A small hand-thrown aircraft of about 250 g has a hollow foam body, open below. This part closes it, carries the electronics and slides on grass at landing. Datum, in mm: x forward from the motor, y left, z up from the chord plane.

- Body: glued rebate from x 42 to 257, 77 wide at x 170. Its face is at z -10 ahead of x 200 and rises to -3.5 at x 43. The outer skin continues the body's, whose keel is at z -19 at x 205.
- Controller: board 38 long, 46 wide, centred at x 172, underside z -8.5, on a 34 x 34 x 3 foam pad centred at x 173.3, just ahead of soldered pins that reach down to z -9.7.
- Speed controller 27 x 5.5 x 13 at x 218.5, y -27.5; receiver 18 x 4 x 11 at x 222, y 27.5. Both stand on edge, feet at z -12.
- Battery, 45 wide, slides aft over the floor at z -10. A loose plug pair, 5.2 thick, lies at x 209, its top no higher than z -8.5; it is lifted out before the battery moves.
- 3,000 a year.

The pan is a skid and an equipment tray in one, so I mould it in EPP bead foam, which cushions both the landing and the electronics. Its tool parts along the rim, and all seats open upward.

The rim follows the sloping line of the body's rebate, so the pan locates itself while the glue cures.

Behind the controller, the pan is dished to a 3.5 mm wall to save mass. Under the equipment it is mostly thicker: 5 mm on the keel below the plug's well at x 205, but only about 2.5 mm at the outer front corner of the speed controller's seat. Usual beads, 3 mm or so across, would leave such walls one bead thick, with gaps. The pan therefore needs a fine grade, with beads of about 1.5 mm, and the first mouldings must show that this corner fills.

The foam pad sits in a recess with its floor at z -11.5. That sets the board's height and leaves air under its edges. Speed controller and receiver stand in seats 2 mm deep.

The plug's well is 39.5 mm wide. A 45 mm battery therefore still has about 2.5 mm of rim under each end as it slides across.

The part in CadQuery (millimetres):

```python
"""Belly pan."""

import math
import cadquery as cq

DRAFT = 2  # in the pockets of the foam
GLUE = 0.1  # bond line
POD = [(23, 4, 12, -3), (30, 11, 18, -5), (55, 22.5, 25, -9), (90, 32.5, 32.5, -11.5), (130, 39.5, 36, -14), (170, 43, 37.5, -17),
       (205, 42.5, 36.5, -19), (235, 37.5, 32.5, -18.5), (258, 31, 26.5, -15), (273, 25, 20.5, -10), (283, 19.5, 13.5, -7),
       (287, 14, 9.5, -5), (288.5, 9, 6, -3)]
POD_FRAMES = 36
POD_FULL = (2.6, 3)  # how full its section is above and below the chord plane; 2 is an ellipse
THRUST_Z = 5.5
TAIL_X = 5
TAIL = [(TAIL_X, 8.5), (30, 12), (55, 13)]  # cone that carries the motor: x, radius
BAY = [(43, 10.5), (62, 18.3), (80, 24), (104, 29.5), (130, 33.6), (170, 37), (205, 36.5), (236, 31.5)]
BAY_R = 3
BULKHEAD_X = 256
POCKET_W = 47.5
FLOOR_Z, PAN_RIM, PAN_REBATE = -10, [(43, -3.5), (200, -10)], 1.2  # the pan's rim bears in a rebate
PAN_WALL, DISH_X, BOARD_WELL_Z, PAD_Z = 3.5, (48, 149), -10.5, -11.5
TRAY_X, TRAY, TRAY_Z = 213, (36, 39), -14  # a well for the loose plug pair; the battery slides on its rims
CAMERA_X = 261
BOARD_X = 172
BOARD_L = 46
BOARD_W = 38
BOARD_R = 3
BOARD_PLAY = 0.5
PAD, PAD_AT, PAD_R = (34, 34, 3), (0, -1.3), 2  # foam tape under the board
ESC_AT, ESC = (218.5, -27.5), (27, 5.5, 13)  # on edge, on the right
RECEIVER_AT, RECEIVER, UNIT_SEAT = (222, 27.5), (18, 4, 11), 2  # both stand in seats of the floor
UNIT_Z = FLOOR_Z - UNIT_SEAT
LOW, HIGH = -30, 50  # below and above all foam
ON_BASE = (True, True, False)


def both_sides(half):
    """A closed plan from the points of its left half."""
    return [*((x, -y) for x, y in half), *((x, y) for x, y in reversed(half) if y)]


def even(rows, count):
    """Rows at even steps, on curves that pass through the given ones and never overshoot them."""
    steps = [math.dist(a, b) for a, b in zip(rows, rows[1:])]
    rates = [[(v - u) / h for u, v in zip(a, b)] for a, b, h in zip(rows, rows[1:], steps)]
    slopes = [rates[0], *([2 * p * q / (p + q) if p * q > 0 else 0 for p, q in zip(a, b)] for a, b in zip(rates, rates[1:])), rates[-1]]
    out = []
    for i in range(count):
        s, k = i * sum(steps) / (count - 1), 0
        while k < len(steps) - 1 and s > steps[k]:
            s, k = s - steps[k], k + 1
        t, h = s / steps[k], steps[k]
        out.append([(1 + 2 * t) * (1 - t) ** 2 * a + t * (1 - t) ** 2 * h * p + t * t * (3 - 2 * t) * b + t * t * (t - 1) * h * q
                    for a, b, p, q in zip(rows[k], rows[k + 1], slopes[k], slopes[k + 1])])
    return out


def frame(x, half, top, belly, count=24):
    """The body's section at x, from the keel round to the keel."""
    points = []
    for k in range(count):
        c, s = math.sin(2 * math.pi * k / count), -math.cos(2 * math.pi * k / count)
        full, high = (POD_FULL[0], top) if s > 0 else (POD_FULL[1], -belly)
        r = (abs(c) ** full + abs(s) ** full) ** (-1 / full)
        points.append(cq.Vector(x, half * r * c, high * r * s))
    ways = [points[(k + 1) % count] - points[k - 1] for k in range(count)]
    for k in (count // 4, 3 * count // 4):
        ways[k] = cq.Vector(0, 0, ways[k].z)  # upright at the widest line, where the body's own mould parts
    edge = cq.Edge.makeSpline([*points, points[0]], tangents=[way * 0.5 for way in (*ways, ways[0])],
                              parameters=list(range(count + 1)), scale=False)
    return cq.Wire.assembleEdges([edge])


def pod():
    return cq.Solid.makeLoft([frame(*row) for row in even(POD, POD_FRAMES)])


def tail_cone():
    return (
        cq.Workplane(cq.Plane(origin=(0, 0, THRUST_Z), xDir=(1, 0, 0), normal=(0, 1, 0)))
        .spline(TAIL)
        .lineTo(TAIL[-1][0], 0)
        .lineTo(TAIL_X, 0)
        .close()
        .revolve(360, (0, 0, 0), (1, 0, 0))
    )


def pan_room(gap):
    """All that lies under the pan's rim, within its plan."""
    pocket = [(BAY[-1][0], POCKET_W / 2), (BULKHEAD_X, POCKET_W / 2)]
    outline = cq.Workplane("XY").polyline(both_sides([*BAY, *pocket])).close().offset2D(PAN_REBATE + gap, "intersection")
    plan = cq.Sketch().face(outline.val()).vertices().fillet(BAY_R).reset()
    side = (
        cq.Workplane("XZ")
        .polyline([(0, PAN_RIM[0][1]), *PAN_RIM, (CAMERA_X, FLOOR_Z), (CAMERA_X, LOW), (0, LOW)])
        .close()
        .extrude(HIGH, both=True)
    )
    return cq.Workplane("XY").placeSketch(plan).extrude(LOW, taper=-DRAFT).intersect(side)


def lining(wall, rear, front):
    """The body, one wall smaller, over a little more than this length."""
    return cq.Solid.makeLoft([frame(x, half - wall, top - wall, belly + wall)
                              for x, half, top, belly in even(POD, POD_FRAMES) if rear - 12 < x < front + 12])


def pan_skin():
    return cq.Workplane(obj=pod()).union(tail_cone()).intersect(pan_room(0))


def pan_pockets():
    """The dish behind the controller, the seats of its board and pad, the plug pair's well, and the seats of speed controller and receiver."""
    pockets = (
        cq.Workplane("XY", origin=(DISH_X[0], 0, LOW))
        .box(DISH_X[1] - DISH_X[0], 2 * HIGH, -LOW, centered=(False, True, False))
        .intersect(cq.Workplane(obj=lining(PAN_WALL, *DISH_X)))
    )
    for x, size, radius, floor in ((BOARD_X, (BOARD_W, BOARD_L), BOARD_R, BOARD_WELL_Z), (BOARD_X - PAD_AT[1], PAD[1::-1], PAD_R, PAD_Z),
                                   (TRAY_X, TRAY, BAY_R, TRAY_Z)):
        plan = cq.Sketch().rect(size[0] + BOARD_PLAY, size[1] + BOARD_PLAY).vertices().fillet(radius).reset()
        pockets = pockets.union(cq.Workplane("XY", origin=(x, 0, floor)).placeSketch(plan).extrude(-floor, taper=-DRAFT))
    for place, size in ((ESC_AT, ESC), (RECEIVER_AT, RECEIVER)):
        pockets = pockets.union(
            cq.Workplane("XY", origin=(*place, UNIT_Z)).box(size[0] + GLUE, size[1] + GLUE, UNIT_SEAT + 1, centered=ON_BASE)
        )
    return pockets


def make_belly_pan():
    return pan_skin().cut(pan_pockets())


result = make_belly_pan()
```
